Background: a lithium cell keeps a robot's position counts while it is switched off. The cell sits in the back of the upper arm and is changed on site every year or so.

Requirements for its lid, with heights from the shoulder axis:

- It lies on a milled seat, 76.6 mm wide, from 7.7 to 106.3 high, with 6.3 mm corners.
- The opening in the seat is 56 mm wide, from 20 to 96 high.
- M3 threads at 32 mm either side of the middle, 14 and 100 high.
- The cell fills the opening about as far as the seat's face. It must not be pressed.
- When the arm leans fully back, the shoulder lies along the lid, 10.8 mm off the seat, with a screw head 1.65 mm high opposite the lid's upper end. In an overrun, 1 to 2° further, the lid's upper end comes down on the shoulder; the cell must not be pressed then either. The lid may stand 5 mm off the seat at its lower edge and 8 mm from a height of 39 upward.
- IP40, dark room.
- One technician with a hex key opens it.
- 50 a year.

The lid's thickness is decided from both sides: the cell below it and the shoulder that passes outside. I make it a plate of 76 × 98 mm, 7 mm thick, with its lower end sloped down to about 4.6 mm at the edge. The slope begins at a height of 39 and stays inside the room that the shoulder leaves. With the arm fully back, 3.8 mm remain between lid and shoulder, and 2.1 mm over the screw head. In an overrun the shoulder meets the solid end of the lid above the hollow, so the blow goes into the seat and not toward the cell. A lid that is cracked or dented by it is replaced.

Over the opening the back is hollowed by 3 mm, which keeps the nylon clear of the cell. The wall there is 4 mm, and 2.5 at its thinnest, where the slope crosses the hollow. The rim round the hollow stays solid and lies on the seat, with a gap of 0.3 mm round the outside.

Four M3 heads are sunk at the corners with 3 mm under them. Fifty sloped lids a year don't justify a mould, so it is sintered in PA12 and painted black.

The part in build123d (millimetres):

```python
"""Battery hatch."""

import math
from collections import namedtuple
from build123d import *

View = namedtuple("View", "u v w")
SIDE = View(Vector(1, 0, 0), Vector(0, 0, 1), Vector(0, 1, 0))
END = View(Vector(0, 1, 0), Vector(0, 0, 1), Vector(1, 0, 0))


def polar(radius, angle, about=(0, 0)):
    return about[0] + radius * math.cos(math.radians(angle)), about[1] + radius * math.sin(math.radians(angle))


def grid(us, vs):
    return [(u, v) for u in us for v in vs]


def both(size):
    return -size, size


def disc(d, about=(0, 0)):
    return [(*about, d / 2)]


def oblong(u0, u1, v0, v1, r):
    return [(u1 - r, v0 + r, r), (u1 - r, v1 - r, r), (u0 + r, v1 - r, r), (u0 + r, v0 + r, r)]


LEAD_IN = 0.5
PITCH = {2.5: 0.45, 3: 0.5, 4: 0.7, 5: 0.8, 6: 1, 8: 1.25, 10: 1.5, 12: 1.75, 20: 1.5}
TAP_DRILL = {2.5: 2.05, 3: 2.5, 4: 3.3, 5: 4.2, 6: 5, 8: 6.8, 10: 8.5, 12: 10.2, 20: 18.5}
CLEARANCE = {2.5: 2.9, 3: 3.4, 4: 4.5, 5: 5.5, 6: 6.6, 8: 9}
COUNTERBORE = {3: 6.5, 4: 8, 5: 9.5, 6: 11, 8: 14.5}
HATCH, HATCH_OPENING, HATCH_FACE = oblong(-38, 38, 8, 106, 6), oblong(-28, 28, 20, 96, 5), -68
HATCH_SCREWS = grid(both(32), (14, 100))


def spot(view, u, v, level):
    return view.u * u + view.v * v + view.w * level


def outline(view, circles, level, inset=0.0):
    """The closed wire round the circles, moved inward by the inset."""
    circles = [(u, v, r - inset) for u, v, r in circles]
    if len(circles) == 1:
        return Wire.make_circle(circles[0][2], Plane(spot(view, *circles[0][:2], level), x_dir=view.u * 0.6 + view.v * 0.8, z_dir=view.w))
    normals = [math.atan2(b[1] - a[1], b[0] - a[0]) - math.acos((a[2] - b[2]) / math.dist(a[:2], b[:2])) for a, b in zip(circles, circles[1:] + circles[:1])]
    on = lambda c, angle: spot(view, c[0] + c[2] * math.cos(angle), c[1] + c[2] * math.sin(angle), level)
    edges = []
    for k, c in enumerate(circles):
        start, end = normals[k - 1], normals[k]
        turn = (end - start) % math.tau if c[2] > 0 else -((start - end) % math.tau)
        edges += [Edge.make_three_point_arc(on(c, start), on(c, start + turn / 2), on(c, end)), Edge.make_line(on(c, end), on(circles[(k + 1) % len(circles)], end))]
    return Wire(edges)


def prism(view, circles, start, end, inset=0.0):
    return Solid.extrude(Face(outline(view, circles, start, inset)), view.w * (end - start))


def slab(view, corners, start, end):
    return Solid.extrude(Face(Wire.make_polygon([spot(view, *c, start) for c in corners])), view.w * (end - start))


def rods(view, spots, d, start, end):
    return [prism(view, disc(d, s), start, end) for s in spots]


Pocket = namedtuple("Pocket", "name view circles top floor island", defaults=[None])
Seat = namedtuple("Seat", "name view about d top floor lead_in", defaults=[LEAD_IN])  # bored H7, with a lead-in at its top
Holes = namedtuple("Holes", "name kind view spots d top floor")  # kind: drill, sink (flat bottom), ream, blind ream (right to the bottom) or tap
BackFace = namedtuple("BackFace", "name view d hole floor top")  # faced from behind, through the hole
SideFace = namedtuple("SideFace", "name view spots d floor top")  # faced from behind by a disc cutter that comes in from the side
Groove = namedtuple("Groove", "name view about radius wide angles top floor")  # an arc in which a stop runs; the middles of its round ends lie at these angles
Bevel = namedtuple("Bevel", "name view d top floor")  # a lead-in on the end of a round land


def groove_outline(cut, inset=0.0):
    r, (start, end) = cut.wide / 2 - inset, sorted(cut.angles)
    at = lambda angle, turn: spot(cut.view, *polar(r, angle + turn, polar(cut.radius, angle, cut.about)), cut.floor)
    sides = [[at(angle, turn) for angle in (start, (start + end) / 2, end)] for turn in (0, 180)]
    ends = [[at(angle, turn) for turn in (0, way, 180)] for angle, way in ((start, -90), (end, 90))]
    return Wire([Edge.make_three_point_arc(*points) for points in (sides[0], ends[1], sides[1][::-1], ends[0][::-1])])


def drilled(holes):
    """The drill that goes before a tap or reamer: its diameter and the level where its full diameter ends."""
    down = math.copysign(1, holes.floor - holes.top)
    if holes.kind == "tap":
        return TAP_DRILL[holes.d], holes.floor + down * 2 * PITCH[holes.d]
    return (round(holes.d - 0.2, 1), holes.floor + down) if holes.kind == "ream" else (holes.d, holes.floor)


def removed(cut):
    """The solids that a feature takes away."""
    up = math.copysign(1, cut.top - cut.floor)
    if isinstance(cut, Pocket):
        room = prism(cut.view, cut.circles, cut.top, cut.floor)
        return [room - prism(cut.view, cut.island, cut.top + up, cut.floor - up) if cut.island else room]
    if isinstance(cut, BackFace):
        return [prism(cut.view, disc(cut.d), cut.top, cut.floor)]
    if isinstance(cut, SideFace):
        return rods(cut.view, cut.spots, cut.d, cut.top, cut.floor)
    if isinstance(cut, Groove):
        return [Solid.extrude(Face(groove_outline(cut)), cut.view.w * (cut.top - cut.floor))]
    r = cut.d / 2
    if isinstance(cut, Bevel):
        corners = [(r - abs(cut.top - cut.floor) - 0.2, cut.top + up * 0.2), (r + 0.2, cut.top + up * 0.2), (r + 0.2, cut.floor - up * 0.2)]
        return [Solid.revolve(Face(Wire.make_polygon([spot(cut.view, *polar(r, 53), h) for r, h in corners])), 360, Axis((0, 0, 0), cut.view.w))]
    if isinstance(cut, Seat):
        spots, steps = [cut.about], [(r + cut.lead_in, cut.top), (r, cut.top - up * cut.lead_in), (r, cut.floor), (0, cut.floor)]
    elif cut.kind == "sink":
        spots, steps = cut.spots, [(r, cut.top), (r, cut.floor), (0, cut.floor)]
    else:
        d, end = drilled(cut)
        spots, steps = cut.spots, [(r, cut.top), (r, cut.floor), (d / 2, cut.floor), (d / 2, end), (0, end - up * d / 2 * math.tan(math.radians(20)))]
    sections = [(s, Face(Wire.make_polygon([spot(cut.view, *polar(r, 53, s), h) for r, h in dict.fromkeys([(0, cut.top), *steps])]))) for s in spots]
    return [Solid.revolve(section, 360, Axis(spot(cut.view, *s, 0), cut.view.w)) for s, section in sections]


def machine(cuts):
    """Cuts the features out of the part that is being built."""
    for cut in cuts:
        add(removed(cut), mode=Mode.SUBTRACT, clean=False)


def core_out(rooms):
    for room in rooms:
        add(room, mode=Mode.SUBTRACT, clean=False)


COVER_GRIP = 3  # under the head of each M3 cover screw


def cover_holes(view, spots, face, way):
    return [Holes("screw holes", "drill", view, spots, CLEARANCE[3], face + way * 9, face - way), Holes("screw seats", "sink", view, spots, COUNTERBORE[3] - 0.3, face + way * 40, face + way * COVER_GRIP)]


with BuildPart() as hatch:
    add(prism(END, HATCH, HATCH_FACE, HATCH_FACE - 7))
    add(slab(SIDE, [(HATCH_FACE - 4, 0), (HATCH_FACE - 7, 39), (HATCH_FACE - 9, 39), (HATCH_FACE - 9, 0)], -50, 50), mode=Mode.SUBTRACT)
    core_out([prism(END, HATCH_OPENING, HATCH_FACE + 1, HATCH_FACE - 3)])
    machine(cover_holes(END, HATCH_SCREWS, HATCH_FACE, -1))

result = hatch.part
```
